This upright spindle turns the rudder of a boat model. Heights are from the blade's top edge. Two acetal bushes, 6.02 mm in the bore once pressed in and 0.04 mm less when soaked, sit at 0.5 to 6.5 mm and 84.5 to 90.5 mm, with an O-ring for a 6 mm shaft just under the upper one. A 6 mm thick lever hub with a 6 mm bore sits at 90.6 mm, and its M3 set screw presses from astern at 93.6 mm. The brass blade is 1.5 mm thick and 90 mm high, with its near face 2 mm to starboard of the axis. The servo can stall at 1 N·m, and water pushes on the blade with about 3 N. Fresh water, two a year.

Drawn 316 rod needs little work here: it is cut to 159 mm, given two flats and ground. The ground size is 5.92 mm, which leaves 0.10 mm of play in the bushes and 0.06 mm when they swell. A full 6 mm spindle would have only 0.02 mm and would seize once soaked.

The lower 60.5 mm has a flat 2 mm from the axis, where the blade is silver-soldered. The flat is 4.4 mm wide, so the seam covers about 260 mm². It supports two thirds of the blade's height.

A second flat, 3 mm long between its sloping ends and facing aft, takes the set screw, so the lever cannot slip and any burr stays below the bearing surface. The top ends 1.9 mm above the hub.

At a stall of 1 N·m, even a 4.96 mm round, which fits inside the flatted section, would see only 42 MPa. Both ends are chamfered, and the upper chamfer leads the spindle through the O-ring. The set screw's flat follows it through, and a square lower end would be a sharp shoulder, 0.46 mm high, that can nick the ring. Both ends of this flat therefore slope at 27° to the axis, the upper one for when the spindle is drawn out again. The edges of the flat are polished before the spindle goes in.

CAD program (build123d, mm):

```python
"""Rudder stock. Ground under size: it keeps 0.1 of play in the pressed-in bushes, and 0.06 when they are soaked.

z = 0 is its lower end, 60.5 below the blade's top edge; x runs to starboard and y forward.
STOCK_Z, RUDDER_TUBE_Z, BLADE_TOP and TILLER_Z are heights above the boat's keel.
"""

from build123d import *

LEAD_IN = 0.5
FLAT_L = 5
FLAT_RAMP = 1  # the slope at each end of the set screw's flat, within its length
STOCK_D = 6
STOCK_Z = (50, 209)
STOCK_PLAY = 0.08
RUDDER_TUBE_Z = (112, 200)
BLADE_TOP = RUDDER_TUBE_Z[0] - 1.5
BLADE_FLAT = 1
TILLER_T = 6
TILLER_Z = RUDDER_TUBE_Z[1] + 1.1
STOCK_FLAT = 0.5
ON_BASE = (Align.CENTER, Align.CENTER, Align.MIN)
CUT = Mode.SUBTRACT

length = STOCK_Z[1] - STOCK_Z[0]
with BuildPart() as stock:
    Cylinder((STOCK_D - STOCK_PLAY) / 2, length, align=ON_BASE)
    chamfer(stock.edges().filter_by(GeomType.CIRCLE), LEAD_IN - STOCK_PLAY / 2)
    with Locations((STOCK_D / 2 - BLADE_FLAT, 0, 0)):  # the blade is silver-soldered on this flat
        Box(STOCK_D, STOCK_D, BLADE_TOP - STOCK_Z[0], align=(Align.MIN, Align.CENTER, Align.MIN), mode=CUT)
    flat, middle = STOCK_FLAT - STOCK_D / 2, TILLER_Z + TILLER_T / 2 - STOCK_Z[0]
    with BuildSketch(Plane.YZ):  # the set screw's flat; its ends slope to spare the O-ring, and its edges are polished
        with BuildLine():
            Polyline((-STOCK_D / 2, middle - FLAT_L / 2), (flat, middle - FLAT_L / 2 + FLAT_RAMP),
                     (flat, middle + FLAT_L / 2 - FLAT_RAMP), (-STOCK_D / 2, middle + FLAT_L / 2), close=True)
        make_face()
    extrude(amount=STOCK_D / 2, both=True, mode=CUT)

result = stock.part
```
